- Holds a light curtain's bar in front of a guard upright. Two brackets carry each bar, which weighs about 1.9 kg with its clamps.
- Datum: the vertical M6 pivot screw of the bar's clamp. The bracket lies on the clamp's level top.
- The bar's flat back is 16 mm in front of the pivot and runs on upward past the bracket.
- The upright's wall is 74 mm behind the pivot. It is a channel, and one of its sides stands 17 mm beside the pivot's line.
- The bar must turn about the pivot by at least 15° each way, to be aimed.
- Knocks: 50 N downward on each bracket, at the bar's middle, 36 mm before the pivot.
- Hosed hall. 160 a year.

Aiming decides the front end. The tongue reaches 13 mm past the pivot, 3 short of the bar. With square corners a 28 mm wide tongue would stop the bar at about 14°. Rounding them to 5 mm lets it turn about 24°.

The width of 28 mm leaves 3 mm to the channel's side. Behind, the plate runs 74 mm to the upright's wall, where its end is welded. A 6.6 mm hole takes the pivot screw, which clamps the bar once it is aimed.

A knock of 50 N acts 110 mm from the weld and makes 5.5 N m. In 28 x 4 mm that is 74 MPa, while a 2 mm plate would reach about 295 and stay bent. Four millimetres therefore keeps the aim.

The piece is flat, so laser cutting finishes it. Stainless 304 welds to the upright and stands the hosing.

CAD program (build123d, mm):

```python
"""Receiver bracket."""

import math
from functools import cache
from build123d import *

UP = Location()
CUT = Mode.SUBTRACT
CLEARANCE = {3: 3.4, 4: 4.5, 5: 5.5, 6: 6.6, 8: 9, 10: 11, 12: 13.5, 16: 17.5}  # ISO 273
POST_WIDTH = 215
CORNER_POST = 90
OPENING_WIDTH = 680
UPRIGHT_WIDTH = 95
GUARD_SHEET = 3
BRACKET_SHEET = 4
BAY = OPENING_WIDTH + UPRIGHT_WIDTH
SIDE_RAIL = 3 * BAY - UPRIGHT_WIDTH
REAR = POST_WIDTH + SIDE_RAIL + CORNER_POST
CURTAIN = (40, 1195)
RECEIVER_Y = 2422
SWIVEL, SWIVEL_BRACKET = 16, (25, 13, 28)  # the clamps' pivot behind a bar's back; a bracket's reach behind it (not used here: this one reaches 74), its reach before it, and its width


def outline(points):
    """A face with corners (x, y), or (x, y, radius) where they are rounded."""
    spots, marks = [Vector(*p[:2]) for p in points], []
    for k, (point, here) in enumerate(zip(points, spots)):
        if len(point) == 2:
            marks.append((here, here, None))
            continue
        back, ahead = (spots[k - 1] - here).normalized(), (spots[(k + 1) % len(spots)] - here).normalized()
        half = math.radians(back.get_angle(ahead)) / 2
        reach, crown = point[2] / math.tan(half), point[2] / math.sin(half) - point[2]
        marks.append((here + back * reach, here + ahead * reach, here + (back + ahead).normalized() * crown))
    edges = []
    for (start, end, crown), following in zip(marks, marks[1:] + marks[:1]):
        if crown is not None:
            edges.append(Edge.make_three_point_arc(start, crown, end))
        if (following[0] - end).length > 1e-6:
            edges.append(Edge.make_line(end, following[0]))
    return Face(Wire(edges))


def inset(points, wall):
    """The outline of a hollow, for corners that run counter-clockwise."""
    spots, out = [Vector(*p[:2]) for p in points], []
    for k, (point, here) in enumerate(zip(points, spots)):
        a, b = (here - spots[k - 1]).normalized(), (spots[(k + 1) % len(spots)] - here).normalized()
        shift = Vector(-a.Y - b.Y, a.X + b.X) * (wall / (1 + a.dot(b)))
        out.append((here.X + shift.X, here.Y + shift.Y, *(max(r - math.copysign(1, a.cross(b).Z) * wall, 1) for r in point[2:])))
    return out


def slab(points, z0, z1, at=UP, mode=Mode.ADD, draft=0, edge=0):
    """An outline extruded from z0 to z1; it narrows toward z1 by the draft, and its edge there is rounded."""
    start = Pos(0, 0, z0) * outline(points)
    if draft:
        end = Pos(0, 0, z1) * outline(inset(points, abs(z1 - z0) * math.tan(math.radians(draft))))
        solid = Solid.make_loft([start.outer_wire(), end.outer_wire()], ruled=True)
    else:
        solid = Solid.extrude(start, (0, 0, z1 - z0))
    if edge:
        solid = solid.fillet(edge, [e for e in solid.edges() if abs(e.center().Z - z1) < 1e-3])
    add([place * solid for place in several(at)], mode=mode)


def several(at):
    return at if isinstance(at, list) else [at]


def rod(diameter, z0, z1, at=UP, mode=Mode.ADD):
    with Locations(*several(at)), Locations((0, 0, (z0 + z1) / 2)):
        Cylinder(diameter / 2, abs(z1 - z0), mode=mode)


def hole(diameter, z0, z1, at=UP):
    rod(diameter, z0, z1, at, CUT)


def swivel_bracket(behind):
    """Its end on -y is welded to the frame."""
    _, before, width = SWIVEL_BRACKET
    slab([(-width / 2, -behind), (width / 2, -behind), (width / 2, before, 5), (-width / 2, before, 5)], 0, BRACKET_SHEET)
    hole(CLEARANCE[6], 0, BRACKET_SHEET)


@cache
def make_receiver_bracket():
    with BuildPart() as part:
        swivel_bracket(REAR - GUARD_SHEET - RECEIVER_Y - CURTAIN[0] / 2 - SWIVEL)
    return part.part


result = make_receiver_bracket()
```
